A ballast grab has six hinge pins, 45 or 50 mm in diameter, each put in from the front and kept from sliding out by this piece at its rear end; that makes 240 a year. It lies in a recess 10 mm deep and 52 mm across its two parallel sides, at least 78 mm long, whose floor the pin's end overtops by 1 mm. Nothing may stand out of the recess, because sleepers pass close by, and the only load is knocks along the pin.

A flat plate is enough for knocks along the pin. I cut it by laser from 8 mm S355. Sitting on the pin's end it reaches 9 mm above the recess floor, so it stays 1 mm below the surface.

The outline is a 70 mm circle with two flats 50 apart. The flats fit the 52 mm recess, so the plate can't spin and work its screws loose. The round ends reach 10 mm past a 50 mm pin on either side, and 12.5 past a 45, and these catch the recess floor.

Two M8 countersunk screws, 24 mm apart, go into the pin's end. Their heads sink flush and leave about 3.5 mm of plate under the cone. Because the pin stands 1 mm proud, the screws clamp the plate to the pin and not to the grab, and the joint stays free.

CAD program (build123d, mm):

```python
"""Pin retainer."""

from build123d import *

PIN_HEAD_D = 70
PIN_HEAD_FLATS = 50
RETAINER_T = 8
RETAINER_SCREW_PITCH = 24
M8_CLEAR = 9
M8_SINK = 17.92


def flatted(d, flats):
    """A circle with two flats."""
    with BuildSketch() as sketch:
        Circle(d / 2)
        Rectangle(d, flats, mode=Mode.INTERSECT)
    return sketch.sketch


UP = (0, 0, 1)

with BuildPart() as retainer:
    extrude(flatted(PIN_HEAD_D, PIN_HEAD_FLATS), RETAINER_T, dir=UP)
    with Locations((0, 0, RETAINER_T)), GridLocations(RETAINER_SCREW_PITCH, 0, 2, 1):
        CounterSinkHole(M8_CLEAR / 2, M8_SINK / 2, counter_sink_angle=90)

result = retainer.part
```
